We need the top board for a blower's flight case, which measures 960 × 470 mm over its angles. The board rests on the case's walls, whose outer faces are 956 and 466 mm apart. An aluminium frame of 2 mm angles goes round it, 957 × 467 mm inside, and is riveted on from above.

The frame's rivets are 4.8 mm and grip 10 to 12 mm. From the case's centre they lie at ±120 and ±360 along each long side and ±115 along each short side, always 20 mm in from the case's outline. Four latch catches sit at ±292 on the long sides, on the same line; each is a 2 mm plate on top of the frame, held by one longer 4.8 mm rivet that grips 12 to 15 mm. A sheet of sound-absorbing foam is glued below. The board should hold back noise, and it gets leaned on. The store is damp. Sixty a year.

A board of 956 × 466 mm matches the walls' outer faces, so it rests on them all the way round, and it drops into the frame with half a millimetre to spare on each side.

I choose 9 mm plywood. With the 2 mm angle it makes 11 mm, and 13 mm under a catch, which suits the two lengths of rivet, and it is stiffer and duller in sound than a metal sheet of the same weight. The frame stiffens its edges against someone leaning on it.

There are sixteen holes of 4.9 mm: twelve for the frame and four for the catches, all 18 mm in from the board's own edge. That is far enough in for the plywood not to split. The middle stays whole, because any opening would let noise out past the foam.

A router cuts outline and holes together, and paint keeps the damp out.

The part in FreeCAD (millimetres):

```python
"""Lid panel."""

import FreeCAD as App
import Part
from FreeCAD import Vector

CASE_L = 960
CASE_W = 470
PLY = 9
ANGLE_T = 2
RIVET_HOLE = 4.9
RIVET_IN = 20
RIVET_PITCH = 220
CORNER_W = 60
LATCH_X = 292


def row(length, pitch):
    """Places about the middle of a length, as near the pitch as it allows."""
    gaps = max(round(length / pitch), 1)
    return [length * (k / gaps - 0.5) for k in range(gaps + 1)]


SIDES = [(CASE_L / 2, CASE_W / 2), (CASE_W / 2, CASE_L / 2)] * 2  # half the width of each wall, and its distance from the middle


def edge_rivets(half):
    """Places along an edge of the floor or the lid."""
    return row(2 * half - 4 * CORNER_W, RIVET_PITCH)


def round_the_case(places, inset):
    """Those places along all four edges, seen from above."""
    return [App.Rotation(Vector(0, 0, 1), 90 * k).multVec(Vector(x, inset - out, 0)) for k, (half, out) in enumerate(SIDES) for x in places(half)]


RIM_RIVETS = round_the_case(edge_rivets, RIVET_IN)
CATCH_RIVETS = round_the_case(lambda half: [-LATCH_X, LATCH_X] if half == CASE_L / 2 else [], RIVET_IN)
w = CASE_L - 2 * ANGLE_T
h = CASE_W - 2 * ANGLE_T
middle = 0
holes = {RIVET_HOLE: RIM_RIVETS + CATCH_RIVETS}

board = Part.makeBox(w, h, PLY, Vector(-w / 2, middle - h / 2, 0))
for d, places in holes.items():
    board = board.cut([Part.makeCylinder(d / 2, PLY + 2, p - Vector(0, 0, 1)) for p in places])

result = board
Part.show(result)
```
